- Carries a robot joint's torque from the gear's flexible cup to the next link: 123 N m peak at 7.5 rpm.
- Datum: front face z = 0, with z into the drive.
- Link plate at z = 0: Ø20 pilot hole, six M5 screws on Ø31 (first at 30°) reaching 8 mm in, Ø4 dowel at (15.5, 0).
- Oil seal for a Ø50 shaft, housed from z = 1.5 to 5.5; the flange is pushed in through it, back end first.
- Crossed roller bearing, inner ring Ø40 bore, z = 6.5 to 16.5, with a 0.2 shim in front.
- Cup boss at z = 16.5: Ø44, 3 thick, Ø20 hole, six M5 on the same circle reaching 7 mm in, Ø4 dowel at (-15.5, 0).
- A tube, Ø12 outside and Ø10 inside, is bonded in from the back.
- Grease behind the seal.
- Three a year.

Everything here is concentric, so the flange is turned in two chuckings and drilled on the mill. Only 2 mm of wall is left between the M5 threads and the Ø40 bearing seat, which is why it is 42CrMo4.

Six screws at about 7 kN hold 6 × 7 × 0.15 × 15.5 = 98 N m by friction. At the peak the dowel takes the other 25 N m: 1.6 kN, or 128 MPa in shear.

The M5 threads run right through the 16.5 mm body and serve both sides. With 8 and 7 mm of screw in them, 1.5 mm stays free between the tips. Thread locker has to seal them against the grease.

The Ø50 seal land ends in a ramp down to Ø48.6 over 1.3 mm, which spreads the lip as the flange goes in. The bore steps from Ø12 to Ø10 at z = 6.5, giving the tube a 13 mm seat and a shoulder.

The model, in build123d:

```python
"""Output flange 25. The flexspline's boss lies on its whole back; a shim brings the crossed roller's inner ring flush with it, within 0.01."""

from math import cos, dist, radians, sin
from types import SimpleNamespace
from build123d import *

def polar(radius, angle, centre=(0, 0)):
    return (centre[0] + radius * cos(radians(angle)), centre[1] + radius * sin(radians(angle)))


def ring_of(diameter, count, start=0):
    return [polar(diameter / 2, start + 360 * k / count) for k in range(count)]


GAP = 1.5  # between links
LEAD_IN = 0.5
SLIP = 0.03
PRESS = 0.015
SNUG = 0.02  # the play of what centres a rotor, a wave generator or an encoder ring; each is sized to its mate
M7 = 0.01
SHIM = 0.2
BEARINGS = {"MR74": (4, 7, 2.5), "MR85": (5, 8, 2.5), "688": (8, 16, 5), "6800": (10, 19, 5), "6701": (12, 18, 4), "6803": (17, 26, 5), "6709": (45, 55, 6), "6713": (65, 80, 7)}
RING_HEIGHT = 3.2


def drive_size(**sizes):
    """One size of joint drive. Z runs from the output flange's face to the encoders."""
    s = SimpleNamespace(**sizes)
    s.z_face = GAP + s.plate
    s.z_roller = GAP + s.seal[2] + 1
    s.z_cup = s.z_roller + s.roller[2]
    s.z_motor = s.z_cup + s.gear_length
    s.z_spline = s.z_motor - s.tooth_width
    s.z_tube_seal = s.z_cup + s.boss_height + s.flange_screw + 0.5
    s.z_shaft = s.z_tube_seal + s.tube_seal[2] + 0.2
    s.z_rotor_seal = s.z_motor + 1
    s.z_front_bearing = s.z_rotor_seal + s.rotor_seal[2] + 0.5
    s.z_web = s.z_front_bearing + BEARINGS[s.bearing][2]
    s.z_stator = s.z_motor + 8
    s.z_tail = s.z_stator + s.stator[2] + 2
    s.z_rear_bearing = s.z_tail - 1.5
    s.z_ties = s.z_tail + s.tail_flange
    s.z_spring = s.z_rear_bearing + BEARINGS[s.bearing][2]
    s.z_brake = s.z_tail + 5
    s.z_encoder = s.z_brake + s.brake_length
    s.z_ring = s.z_encoder + 0.5 + (RING_HEIGHT if s.brake_length else 2)
    s.z_head = s.z_ring + 2.3
    s.z_tube_bearing = s.z_ring + 0.5
    s.z_hub_end = s.z_tube_bearing + BEARINGS[s.tube_bearing][2]
    s.z_end = s.z_hub_end + 0.4 + RING_HEIGHT
    s.z_hub_screw, s.z_ring_screw = s.z_ring - RING_HEIGHT / 2, s.z_end - RING_HEIGHT / 2
    s.rotor_ring, s.output_ring = s.brake_circle - 7, s.brake_circle - 8
    s.z_rotor = s.z_stator + (s.stator[2] - s.rotor[2]) / 2
    s.shaft, s.bearing_seat = BEARINGS[s.bearing][0], BEARINGS[s.bearing][1] + SNUG
    s.idler_seat = s.idler and BEARINGS[s.idler][1] - M7
    s.shaft_shoulder, s.shaft_end = s.shaft + 2.5, s.shaft - 1
    s.hub = s.ring_seat + 1.5
    s.sleeve = s.cup + 6
    s.o_ring = s.cup + 5
    s.flange_holes = ring_of(s.flange_circle, 6, 30)
    s.flange_pin_at, s.cup_pin_at = [(s.flange_circle / 2, 0)], [(-s.flange_circle / 2, 0)]
    s.z_cup_pin = s.z_cup + s.boss_height - s.cup_pin_length
    s.tie_holes = ring_of(s.tie_circle, s.ties, 180 / s.ties)
    s.spline_pins, s.z_spline_pin = ring_of(s.tie_circle, s.spline_pin[0], 360 / s.ties if s.idler else 0), s.z_spline - s.spline_pin[2] / 2
    s.brake_holes, s.guide_holes = ring_of(s.brake_circle, 3, 60), ring_of(s.brake_circle, 3, 35)
    s.stop_at, s.mount_holes = (around := ring_of(s.mount_circle, s.ties))[:1], around[1:]
    return s


LARGE = drive_size(  # J1, J2, J3
    size=25, plate=5, housing=92, spigot=70, rim=3, seal=(50, 58, 4), roller=(40, 65, 10),
    spline=85, cup=63, gear_length=17, tooth_width=7, boss=44, boss_height=3, pilot=20,
    flange_screw=5, flange_circle=31, flange_pin=4, cup_screw_length=10, cup_pin_length=8,
    ties=8, tie_screw=3, tie_circle=77, tie_length=50, spline_pin=(4, 4, 12), mount_screw=4, mount_circle=82, stop_pin=5, gauge_radius=48,
    stator=(42, 68, 20), rotor=(30, 41, 13), bearing="6803", shaft_bore=13, tube=(10, 12),
    rotor_seal=(17, 23, 3), tube_seal=(12, 16, 3), tube_bearing="6701", hub_bore=15, ring_seat=20, ring_screw_length=8,
    tail_flange=4, tail=(60, 70), idler="6713", z_idler=79, z_tail_end=87, cable_slot=18, z_trunk=98.3, throat=15,
    brake=48, brake_length=14, brake_screw=2.5, brake_circle=42, brake_screw_length=25,
    torque=(0.74, 1.6), amps=(3, 6.5), brake_torque=0.62, grams=dict(spline=130, cup=55, wave=60, roller=150, stator=240, rotor=55, brake=150))
PILOT_HEIGHT = 2.5
SEAL_RAMP = (1.4, 1.3)  # on the diameter, and its length: the 28 degree lead-in over which the output seal's lip is pushed
FROM_BASE = (Align.CENTER, Align.CENTER, Align.MIN)


def bore(points, diameter, mouth, end, lead=0.0, on=Plane.XY):
    """Holes along the plane's normal from one level to another, with a chamfer at the mouth."""
    with Locations(*[on.location * Pos(x, y, mouth) * Rot(0 if end > mouth else 180, 0, 0) for x, y in points]):
        Cylinder(diameter / 2, abs(end - mouth), align=FROM_BASE, mode=Mode.SUBTRACT)
        if lead:
            Cone(diameter / 2 + lead, diameter / 2, lead, align=FROM_BASE, mode=Mode.SUBTRACT)


def chamfered(section):
    """The corners (radius, z) of a turned section given as (diameter, z) or (diameter, z, chamfer)."""
    points, out = [(p[0] / 2, p[1]) for p in section], []
    for k, (corner, point) in enumerate(zip(section, points)):
        if len(corner) == 2:
            out.append(point)
            continue
        for other in (points[k - 1], points[(k + 1) % len(points)]):
            out.append(tuple(a + (b - a) * corner[2] / dist(point, other) for a, b in zip(point, other)))
    return out


def half_section(section):
    with BuildSketch(Plane.XZ) as sketch:
        Polygon(*chamfered(section), align=None)
    return sketch.sketch


def output_flange_section(s):
    pilot, seat, z_shoulder, z_top = s.pilot - SLIP, s.roller[0] + PRESS, s.z_roller - SHIM, s.z_cup + s.boss_height
    return [(s.tube[0], -PILOT_HEIGHT, 0.5), (pilot, -PILOT_HEIGHT, 0.3), (pilot, 0), (s.seal[0], 0, LEAD_IN),
            (s.seal[0], z_shoulder - SEAL_RAMP[1]), (s.seal[0] - SEAL_RAMP[0], z_shoulder), (seat, z_shoulder), (seat, s.z_cup, LEAD_IN),
            (pilot, s.z_cup), (pilot, z_top, 0.3), (s.tube[1], z_top, 0.3), (s.tube[1], s.z_roller), (s.tube[0], s.z_roller)]


s = LARGE

with BuildPart() as part:
    revolve(half_section(output_flange_section(s)), Axis.Z)
    bore(s.flange_holes, s.flange_screw, 0, s.z_cup)
    bore(s.flange_pin_at, s.flange_pin, 0, 5)
    bore(s.cup_pin_at, s.flange_pin, s.z_cup, s.z_cup_pin)

result = part.part
```
